- An underwater vehicle hangs from a hoop. This piece carries the hoop's two feet and passes their pull to the cage.
- Datum: the centre of the plane on which the feet's posts stand.
- Posts, 20 mm across, stand at 62 mm to either side. A 10 mm rod runs down through each and takes an M10 nut from below.
- Two cage tubes, 22 mm across, run fore and aft with axes 93 mm to either side and 58 mm below the datum. The piece is welded to them.
- Between the tubes lies a cylinder 156 mm across, its axis 92 mm below the datum. A round key on the centreline, held by one M6 screw from below, must hang from this piece into it.
- Room in the foam around it: 244 mm across, 44 mm fore and aft.
- Load: 700 N upward at each foot, while each post leans inward with 42 N m.
- Sea water. Six a year.

The load has to cross over the cylinder and come down on the two tubes, so the piece is a U of one plate with two bends. Welding it from three plates would put seams at the loaded corners. I use 316, like the tubes it is welded to, 8 mm thick and 40 mm wide.

The legs stand 208 mm apart inside, against the outer sides of the tubes. If the legs gave no stiffness at all, 700 N × 46 mm would bend the plate with 32 N m. Between the feet the posts' 42 N m act against this. At the 11 mm rod holes 29 mm of width is left, which gives 104 MPa, about half of yield.

The underside clears the cylinder by 6 mm. The bends have a 16 mm inside radius, twice the thickness, and the nuts still sit on flat plate. An M6 thread in the middle takes the key's screw.

CAD program (build123d, mm):

```python
"""Lifting bridge. Its top face lies on z = 0."""

from typing import NamedTuple
from build123d import *

SIDES = (-1, 1)
DOWN = (0, 0, -1)
COARSE = {2: 0.4, 2.5: 0.45, 3: 0.5, 4: 0.7, 5: 0.8, 6: 1, 8: 1.25, 10: 1.5}  # ISO 261 pitches
CLEAR = {2: 2.2, 2.5: 2.7, 3: 3.4, 4: 4.5, 5: 5.5, 6: 6.6, 8: 9, 10: 11}  # clearance holes
TUBE_D = 22
TUBE_R = TUBE_D / 2
STRINGER_X = 93
BRIDGE_Z = 520
BRIDGE_W = 40
BRIDGE_T = 8
BRIDGE_R = 16
BRIDGE_FOOT = 455
HOOP_D = 10
HOOP_R = 62


def arc(radius):
    return fillet, radius


def outline(points, plane=Plane.XY):
    """A closed outline; a third item on a point breaks or rounds that corner."""
    turn = sum(a[0] * b[1] - b[0] * a[1] for a, b in zip(points, points[1:] + points[:1]))
    with BuildSketch(plane) as sketch:
        Polygon(*[p[:2] for p in (points if turn > 0 else points[::-1])], align=None)
        for x, y, *edge in points:
            for treat, size in edge:
                treat(sketch.vertices().sort_by_distance((x, y, 0))[0], size)
    return sketch.sketch


class Bore(NamedTuple):
    """A drilled hole: its mouth, its way, and its depth at full diameter."""

    at: tuple
    along: tuple
    d: float
    depth: float
    thread: float = 0
    pitch: float = 0
    sink: float = 0
    reamed: bool = False


def tapped(at, along, d, thread, depth=None, pitch=None):
    pitch = pitch or COARSE[d]
    return Bore(at, along, d, depth or thread + 3 * pitch, thread, pitch)


def holes(bores):
    """The rooms that these holes take, each with its drill's point."""
    rooms = []
    for b in bores:
        core = b.d - b.pitch if b.depth > b.thread else b.d
        mouth = [(b.sink, 1), (b.sink, 0), (b.d, (b.d - b.sink) / 2)] if b.sink else [(b.d, 0)]
        step = [(b.d, -b.thread), (core, -b.thread)] if core < b.d else []
        points = [(0, mouth[0][1]), *mouth, *step, (core, -b.depth), (0, -b.depth - 0.3 * core)]
        face = Face(Wire.make_polygon([(d / 2, 0, z) for d, z in points]))
        rooms.append(Solid.revolve(face, 360, Axis.Z).moved(Plane(b.at, z_dir=-Vector(b.along)).location))
    return rooms


BRIDGE_X, BRIDGE_LEG = STRINGER_X + TUBE_R, BRIDGE_Z - BRIDGE_FOOT
KEY_TAP = tapped((0, 0, 0), DOWN, 6, BRIDGE_T, BRIDGE_T)

with BuildPart() as part:
    inner, outer = BRIDGE_X, BRIDGE_X + BRIDGE_T
    half = [(inner, -BRIDGE_T, arc(BRIDGE_R)), (inner, -BRIDGE_LEG), (outer, -BRIDGE_LEG), (outer, 0, arc(BRIDGE_R + BRIDGE_T))]
    extrude(outline(half + [(-x, *rest) for x, *rest in half[::-1]], Plane.XZ), BRIDGE_W / 2, both=True)
    with Locations(*[(s * HOOP_R, 0, 0) for s in SIDES]):
        Hole(CLEAR[HOOP_D] / 2)
    add(holes([KEY_TAP]), mode=Mode.SUBTRACT)

result = part.part
```
